This is the lowest drum of a wood camping stove. It stands on the ground, carries everything above it and lets in the air.

- An upper drum, 122.3 mm outside, reaches 8 mm down into it. That drum's flat shoulder, 124 to 126 mm across, must rest 67.5 mm above the ground.
- For packing, the same drum slides in from the ground end. Its 128 mm bead, widest 9 mm from the drum's end, must stop there with that end no more than 2 mm proud.
- Load: 50 N from the pot and about 3 N of stove.
- Free air area: at least 2,500 mm², spread all round.
- Ash and embers fall through to the ground.
- Largest diameter: 150 mm, the pouch.
- Used in rain and soot, and handled with bare hands.
- 30,000 a year.

The wall is 0.4 mm stainless steel 304, 124 mm outside. Its 123.2 mm bore gives the upper drum 0.9 mm of play and lets it slide in from the foot for packing.

Twenty 12 mm windows with rounded corners give about 2,840 mm². They are pierced in flat strip, which is then rolled, butt welded and polished. They sit 18 to 30 mm above the ground, just clear of the bend where the foot flares out to 135 mm. The flare widens the stance and catches the 128 mm bead in the pack.

Both ends are rolled outward into 2.8 mm rims, which stiffen the thin wall and hide its raw edges. The crest of the upper rim, 126 mm across, is the seat for the shoulder.

The posts between the windows are only 7.5 mm wide and together buckle at about 10.5 kN. The rims are therefore flared and curled between rolls, which work a small part of the girth at a time, instead of in a die that pushes along the axis.

CAD program (FreeCAD, mm):

```python
"""Base."""

import math

import FreeCAD as App
import Part
from FreeCAD import Vector

SHEET = 0.4
FOOT_D, BASE_D, BASE_H = 135, 124, 67.5
CURL, CURL_SWEEP = 2.8, 300  # across, degrees
FLARE_LOW, FLARE_HIGH, FLARE_R = 6, 16, 8
WINDOWS, WINDOW, WINDOW_R, WINDOW_Z = 20, 12, 1.5, 24


def at(centre, radius, angle):
    """The point (x, z) on a circle at an angle in degrees."""
    a = math.radians(angle)
    return Vector(centre[0] + radius * math.cos(a), 0, centre[1] + radius * math.sin(a))


def section():
    """The sheet from rim to rim; both its rims are rolled outward through CURL_SWEEP degrees."""
    wall_r, foot_r = BASE_D / 2, FOOT_D / 2 - CURL + SHEET
    lean = math.degrees(math.atan2(foot_r - wall_r, FLARE_HIGH - FLARE_LOW))
    tangent = FLARE_R * math.tan(math.radians(lean / 2))

    # centres of the two curls and of the two bends of the flare
    top = (wall_r - SHEET + CURL / 2, BASE_H - CURL / 2)
    foot = (foot_r - SHEET + CURL / 2, CURL / 2)
    upper = (wall_r + FLARE_R, FLARE_HIGH + tangent)
    lower = (foot_r - FLARE_R, FLARE_LOW - tangent)
    inner, outer = CURL / 2 - SHEET, CURL / 2

    # arcs as centre, radius, start and end angle, joined by straight lines
    arcs = [
        # down the outside of the wall
        (top, inner, 180 - CURL_SWEEP, 180),
        (upper, FLARE_R, 180, 180 + lean),
        (lower, FLARE_R, lean, 0),
        (foot, inner, 180, 180 + CURL_SWEEP),
        # and back up the inside
        (foot, outer, 180 + CURL_SWEEP, 180),
        (lower, FLARE_R - SHEET, 0, lean),
        (upper, FLARE_R + SHEET, 180 + lean, 180),
        (top, outer, 180, 180 - CURL_SWEEP),
    ]
    edges = []
    for i, (centre, radius, start, end) in enumerate(arcs):
        a = at(centre, radius, start)
        b = at(centre, radius, (start + end) / 2)
        c = at(centre, radius, end)
        following = arcs[(i + 1) % len(arcs)]
        edges.append(Part.Arc(a, b, c).toShape())
        edges.append(Part.LineSegment(c, at(*following[:3])).toShape())
    return Part.Face(Part.Wire(edges))


def square_hole(radius, z, size, corner):
    """The room of one square air hole in a wall of that radius, on +x."""
    box = Part.makeBox(size / 2, size, size, Vector(radius - size / 4, -size / 2, z - size / 2))
    along_x = [e for e in box.Edges if abs(e.tangentAt(e.FirstParameter).x) > 0.99]
    return box.makeFillet(corner, along_x)


intake = square_hole(BASE_D / 2, WINDOW_Z, WINDOW, WINDOW_R)
base = section().revolve(Vector(0, 0, 0), Vector(0, 0, 1), 360)
for i in range(WINDOWS):
    base = base.cut(intake.rotated(Vector(0, 0, 0), Vector(0, 0, 1), i * 360 / WINDOWS))

result = base
Part.show(result)
```
